A fuse holder hangs in this bracket, swings 170° open and must lift out only when hanging. Datum is the pivot axis. The bracket bolts up against a steel face 48 mm above it, with an M10 bolt 75 mm behind it and two 5.5 mm locating holes, offset 8.5 and 8 mm diagonally from the bolt. The holder's pivots are 11.4 mm thick and 63 mm long over both ends. Between them run half collars of 14.7 mm radius, 47 mm wide overall, whose horns must be stopped at 170° against 145 N m. A 14 mm wide lifting band passes through the middle, and with it the 18 mm wide cable boss that it carries. A contact strip 39 mm wide is riveted underneath with two 3 mm rivets, 30 mm apart and 37 mm behind the axis. The stick may bring the holder in 5 mm off to one side. It works outdoors, without grease.

Pockets, guides, guards and stops all have to sit true to one axis, so they are cast together. Investment casting forms them without machining, and only the rivet holes are drilled. Aluminium bronze does not rust, so the pivots stay free.

A 10 mm plate carries two ears, 48 mm apart, which leaves the collars 0.5 mm on each side. The ears are 7 mm thick inside an 8.5 mm rim. Their 12 mm pockets are open at the top. In front of them, prongs rise 37 mm above the axis and flare about 5 mm outward on each side to lead the collars in between the ears.

Guards of 15 mm radius lie 0.3 mm outside the collars and keep the holder in until it hangs. The stops stand about 20 mm from the axis, so the knock puts 145 N m / 0.02 m, about 7 kN, on the pair.

A notch 21 mm wide lets the band and its boss through, with 1.5 mm on each side of the boss. Two cast pegs, 5 mm thick, keep the bracket from turning on its single bolt.

The part in CadQuery (millimetres):

```python
"""Hinge, from the pivot axis: x runs down, y to the side and z to the front."""

from math import cos, radians, sin
import cadquery as cq


def turned(point, angle, about=(0, 0)):
    """A point given from `about`, after turning the way the holder opens."""
    c, s = cos(radians(angle)), sin(radians(angle))
    return about[0] + point[0] * c + point[1] * s, about[1] - point[0] * s + point[1] * c


SOCKET_X = 240
INSERT_T = 12
PADDLE_T = 9
PADDLE_X = PADDLE_T - INSERT_T / 2
BOLT_Z, BOLT_HOLE = 87, 11
PEGS = [(-8.5, -8), (8.5, 8)]  # z and y from the bolt; they fit the locating holes in the steel face
PEG_D = 5
PEG_H = 2.5
BLADE_KNEE = 66
BLADE_L = 70
TILT = 20
BLADE_TIP = turned((0, BLADE_L), TILT, (0, BLADE_KNEE))
AXIS_Z = BLADE_TIP[1]
TOP = (-SOCKET_X - INSERT_T / 2, AXIS_Z + BOLT_Z)  # x, z in the whole product; the hinge's bolt has the same z
PIVOT = (291, AXIS_Z + 162)
CORNER = 3
POCKET_D = 12
HINGE_X, HINGE_BOLT_Z = SOCKET_X + PADDLE_X - PIVOT[0], TOP[1] - PIVOT[1]
PLATE_T, HINGE_REAR, HINGE_FRONT = 10, -87, -18
EAR_Y, EAR_T, RIB_T, STOP_Y = 24, 7, 1.5, 20  # they catch the falling holder with 90 to 145 N m
CAST_R = 0.8
PRONG_X, PRONG_Z, EAR_FRONT, EAR_END = -37, 9, 14, 25
FLARE = [(-8, -EAR_Y), (PRONG_X - 1, -EAR_Y), (PRONG_X - 1, -EAR_Y - 5.5)]  # x, y; leads the collars in
NOTCH_W, NOTCH_L = 21, 26  # lets the lifting band pass
EAR = [(HINGE_X, HINGE_REAR, 0), (HINGE_X + 12, HINGE_REAR, 0), (-30, -62, 15), (EAR_END, -4, 3), (EAR_END, 6, 8),
       (19, EAR_FRONT, 4), (PRONG_X, EAR_FRONT, 2), (PRONG_X, PRONG_Z, 2), (-19, PRONG_Z, 5), (-12, 1.5, 5), (-2, 5.5, 0),
       (5, -3.5, 0), (-3, -12, 8), (-13, -13, 20), (-29, HINGE_FRONT, 20), (HINGE_X, HINGE_FRONT, 0)]  # x, z, radius
PANEL = [(HINGE_X + 3, -60, 2), (15, 1, 2), (0, 1, 0), (HINGE_X + 3, -12, 0)]  # the thin field inside each ear's rib
GUARD_R = 15
GUARD = [(-13, -13.5), (-13, -20), (3, -20), (3, -11)]
STOP = [(GUARD_R + 0.5, 0), (GUARD_R + 0.5, -13), (EAR_END - 0.5, -3.5), (EAR_END - 0.5, 0)]
FINGER_W = 9
FINGER_Y = (NOTCH_W + FINGER_W) / 2
FINGER_RIVET_Z = -37
FINGER_HOLE = 3.1


def rounded(corners):
    """A face from (x, y, radius) corners."""
    points = [c[:2] for c in corners]
    face = cq.Sketch().polygon([*points, points[0]])
    for x, y, radius in corners:
        if radius:
            face = face.vertices(cq.selectors.NearestToPointSelector((x, y, 0))).fillet(radius).reset()
    return face


def slab(corners, width, radius):
    """A side outline made `width` wide, with rounded rims."""
    return (
        cq.Workplane("XZ", origin=(0, width / 2, 0))
        .placeSketch(rounded(corners))
        .extrude(width)
        .faces("|Y")
        .edges()
        .fillet(radius)
    )


drilled = True

plate, beyond = HINGE_X + PLATE_T, 30
between_ears = [(plate, HINGE_REAR - 1, 0), (plate, beyond, 0), (beyond, beyond, 0), (beyond, HINGE_REAR - 1, 0)]

hinge = (
    cq.Workplane("XZ")
    .placeSketch(rounded(EAR).circle(POCKET_D / 2, mode="s"))
    .extrude(EAR_Y + EAR_T + RIB_T)
    .faces("<Y")
    .edges()
    .fillet(1)
)
hinge = hinge.cut(slab(between_ears, 2 * EAR_Y, CAST_R))
hinge = hinge.cut(slab(PANEL, 2 * RIB_T, CAST_R).translate((0, -EAR_Y - EAR_T - RIB_T, 0)))
hinge = hinge.cut(cq.Workplane("XY").polyline(FLARE).close().extrude(beyond))

stops = (
    cq.Sketch()
    .polygon([*GUARD, GUARD[0]])
    .circle(GUARD_R, mode="s")
    .polygon([*STOP, STOP[0]])
)
hinge = hinge.union(
    cq.Workplane("XZ", origin=(0, -STOP_Y, 0)).placeSketch(stops).extrude(EAR_Y - STOP_Y)
)
hinge = hinge.union(hinge.mirror("XZ"))

notch = (
    cq.Workplane("YZ", origin=(HINGE_X, 0, HINGE_FRONT))
    .rect(NOTCH_W, 2 * NOTCH_L)
    .extrude(PLATE_T)
    .edges("|X")
    .fillet(CORNER)
)
hinge = hinge.cut(notch)

bolt = cq.Workplane("YZ", origin=(HINGE_X, 0, HINGE_BOLT_Z))
hinge = hinge.union(bolt.pushPoints([(y, dz) for dz, y in PEGS]).circle(PEG_D / 2).extrude(-PEG_H))
hinge = hinge.cut(bolt.circle(BOLT_HOLE / 2).extrude(PLATE_T))
if drilled:
    hinge = hinge.cut(
        cq.Workplane("YZ", origin=(HINGE_X, 0, FINGER_RIVET_Z))
        .pushPoints([(-FINGER_Y, 0), (FINGER_Y, 0)])
        .circle(FINGER_HOLE / 2)
        .extrude(PLATE_T)
    )

result = hinge
```
